Each pickup hatch of a drinks kiosk is closed by a panel that slides up from below. Design the panel; we need 240 a year, two per kiosk.

Datum: the middle of two M4 threads, 120 mm apart on a level line, in the driven arm that carries the panel. The arm's front face is the panel's back; it is 40 mm high, with the threads at half its height.
- Hatch: 180 mm wide, centred, from 56 to 276 mm above the datum when shut.
- Stroke: 249.5 mm down. The hatch must then be fully clear.
- The hatch lining ends 6 mm in front of the arm's face. The front edges of the cup chamber's sides lie 3 mm behind that face, 186 mm apart over their outsides.
- A rubber edge for 3 mm sheet goes on top and adds 12 mm.

The drive gives 35 N continuously. Customers may push on the panel with 100 N. Splashes are normal.

The drive is weak on purpose, so the panel should be light. In 3 mm acrylic it weighs about 0.22 kg; steel of the same size would weigh almost 1.5 kg and take 14 of the 35 N. Acrylic also needs no coating against splashes. It is laser-cut flat, and 3 mm suits the rubber edge.

The height is held between two limits. Shut, the panel must pass the hatch's top at 276 mm. Open, panel and rubber must sink below the sill, so the top may lie at 56 + 249.5 − 12 = 293 mm at most. I put it at 290 mm.

The width of 200 mm covers the hatch by 10 mm on each side and the chamber's edges by 7 mm. That second overlap matters: a sheet held only at its foot is limp. Pushed, it moves back 3 mm and rests on those edges, where 100 N gives about 17 MPa.

CAD program (FreeCAD, mm):

```python
"""Shutter, drawn lying on its back from the datum: y runs up the panel, z out of its front."""

import FreeCAD as App
import Part
from FreeCAD import Vector

THICK = 3
SHUTTER = (-160, 480, 320)  # from the hatch's middle; the rail's lower end; its length
RAIL_END = 10
BLOCK_L = 45
STOP_R = 2.75
SHUTTER_W = 200
SHUTTER_TOP = 1055
SHUTTER_ARM_H = 40
SHUTTER_PITCH = 120
CLEAR = {2.5: 2.9, 3: 3.4, 4: 4.5, 5: 5.5, 6: 6.6, 16: 17}


def block(x0, x1, y0, y1, z0, z1, r):
    """A box between its faces; r rounds its upright edges."""
    box = Part.makeBox(x1 - x0, y1 - y0, z1 - z0, Vector(x0, y0, z0))
    upright = [e for e in box.Edges if abs(e.CenterOfMass.z - (z0 + z1) / 2) < 1e-6]
    return box.makeFillet(r, upright)


def pierce(sheet, d, places, length=20):
    """Round holes through a sheet, at places on its face."""
    return sheet.cut([Part.makeCylinder(d / 2, length, Vector(x, y, -length / 2)) for x, y in places])


BLOCK_MARGIN = RAIL_END + STOP_R + BLOCK_L / 2


def carriage_z(axis):
    x, z, length = axis
    return z + length - BLOCK_MARGIN


shutter = block(-SHUTTER_W / 2, SHUTTER_W / 2, -SHUTTER_ARM_H / 2, SHUTTER_TOP - carriage_z(SHUTTER), 0, THICK, 5)
shutter = pierce(shutter, CLEAR[4], [(-SHUTTER_PITCH / 2, 0), (SHUTTER_PITCH / 2, 0)])

result = shutter
Part.show(result)
```
